- Sits on the nose of a sander's motor shaft and drives a crown gear at a right angle, 21,000 rpm down to 3200.
- Datum: the crossing of both axes; distances run along the motor shaft.
- Crown gear: 46 teeth, module 1.25 at the outer end, 23 degree pressure angle, 30 degree right-hand spiral, profile shift -0.32, teeth 7.5 mm long, backlash already allowed. It turns counter-clockwise seen from the pinion's side.
- Shaft nose: 7.02 mm, from 34 to 42, with a 2.5 mm cross hole at 38 for a spring pin.
- Ball bearing 9 x 26 mm: front face at 42, inner ring 14.4 mm across. The armature's thrust should seat this bearing forward.
- It enters through a housing bore of about 22 mm.
- Torque 0.38 N m. Grease lubricated.
- 4,000 a year; the plant has a five-axis mill but no gear-cutting line.

Seven teeth give the ratio: 46/7 = 6.6. Their root circle is only about 6.7 mm across at the large end, less than the 7 mm shaft, so the shaft cannot pass under them. The teeth therefore stand ahead of a 13 mm hub, bored 9 mm deep from behind.

The blank is turned from 16MnCr5 and cross drilled. The five-axis mill cuts the spiral teeth, then the part is case hardened for wear and ground in the bore.

A shift of +0.32 thickens the teeth at the root, which a pinion with so few needs. The left-hand spiral matches the crown gear, and in this direction of turning it pulls the armature forward into its bearing seat.

The hub touches only the bearing's inner ring. The bore is a press fit on the nose, and the cross pin backs it up.

Between teeth and hub a 6.6 mm neck lets the cutter run out. The tooth force round the axis is 0.38/0.0038 = 100 N, 6 mm away. Pressure angle and spiral add about 51 N away from the crown gear and 51 N forward, the latter 3.8 mm off the axis. Together they bend the neck with √(600² + (51 × 6 + 51 × 3.8)²) = 780 N mm, about 28 MPa, which is little for this steel.

The part in CadQuery (millimetres):

```python
"""Pinion. The origin is the crossing of both axes; z points away from the motor, so the bearing's face at 42 is at z = -42."""

import math
import cadquery as cq

FRONT_BEARING_X = 42
MODULE = 1.25
CROWN_TEETH = 46
PINION_TEETH = 7
FACE_WIDTH = 7.5
PRESSURE, SPIRAL, ADDENDUM, DEDENDUM, SHIFT = 23, 30, 0.85, 1.15, 0.32  # heights in modules
PINION_BORE, PINION_DEPTH, PINION_HUB, CROSS_PIN_X, CROSS_PIN_D = 7, 9, 13, 38, 2.5
SIDES = (-1, 1)


def bevel_point(teeth, height, toe=False):
    """Radius and z of a point above the pitch cone, at the teeth's heel or toe; the cone's apex is the origin."""
    mate = CROWN_TEETH + PINION_TEETH - teeth
    slant = math.hypot(teeth, mate)
    share = 1 - toe * FACE_WIDTH / (MODULE * slant / 2)
    return share * (MODULE * teeth / 2 + height * mate / slant), share * (height * teeth / slant - MODULE * mate / 2)


def bevel_gaps(teeth, shift, spiral):
    """Tooth gaps: spherical involutes that run toward the apex along a logarithmic spiral."""
    mate, pressure = CROWN_TEETH + PINION_TEETH - teeth, math.radians(PRESSURE)
    cone, pitch = MODULE * math.hypot(teeth, mate) / 2, math.atan(teeth / mate)
    base, twist = math.asin(math.sin(pitch) * math.cos(pressure)), math.tan(math.radians(spiral)) / math.sin(pitch)

    def involute(angle):
        roll = math.acos(min(1, math.cos(angle) / math.cos(base)))
        return roll / math.sin(base) - math.atan(math.tan(roll) / math.sin(base))

    def flank(height, s):
        """A point of flank s at the heel, carried along its spiral into the plane square to the pitch ray."""
        angle = pitch + (height + shift) * MODULE / cone
        half = (math.pi / 2 - 2 * shift * math.tan(pressure)) / teeth + involute(angle) - involute(pitch)
        reach, turn = cone, s * half
        for _ in range(12):
            along = math.sin(angle) * math.cos(turn) * math.sin(pitch) + math.cos(angle) * math.cos(pitch)
            share = cone / (reach * along)
            reach *= share
            turn += twist * math.log(share)
        r = reach * math.sin(angle)
        return cq.Vector(r * math.cos(turn), r * math.sin(turn), -reach * math.cos(angle))

    a, b = [[flank(ADDENDUM * k, s) for k in (-1, -0.7, -0.45, -0.1, 0.25, 0.65, 1.04)] for s in SIDES]
    root, top = flank(-DEDENDUM, 0), flank(2 * ADDENDUM, 0)
    heel = cq.Wire.assembleEdges([
        cq.Edge.makeSpline(a),
        cq.Edge.makeSpline(b),
        cq.Edge.makeThreePointArc(a[0], root, b[0]),
        cq.Edge.makeLine(a[-1], top),
        cq.Edge.makeLine(top, b[-1]),
    ])

    def turned(shape, degrees):
        return shape.rotate(cq.Vector(0, 0, 0), cq.Vector(0, 0, 1), degrees)

    cutter = cq.Solid.makeLoft(
        [turned(heel.scale(k / 20), math.degrees(twist * math.log(k / 20))) for k in range(14, 22)]
    )
    return [turned(cutter, 360 * k / teeth) for k in range(teeth)]


def pinion_blank():
    tip, hub, bore, back = (ADDENDUM + SHIFT) * MODULE, PINION_HUB / 2, PINION_BORE / 2, -FRONT_BEARING_X
    heel, toe = bevel_point(PINION_TEETH, tip), bevel_point(PINION_TEETH, tip, toe=True)
    return [(0, toe[1]), toe, heel, (3.3, heel[1]), (3.3, -31), (hub, -31), (hub, back), (bore, back), (bore, back + PINION_DEPTH), (0, back + PINION_DEPTH)]


blank = cq.Workplane("XZ").polyline(pinion_blank()).close().revolve(360, (0, 0, 0), (0, 1, 0))
cross_pin = cq.Workplane("XZ", origin=(0, -10, -CROSS_PIN_X)).circle(CROSS_PIN_D / 2).extrude(-20)

toothed = blank.val().cut(*bevel_gaps(PINION_TEETH, SHIFT, SPIRAL))
result = cq.Workplane(obj=toothed).cut(cross_pin)
```
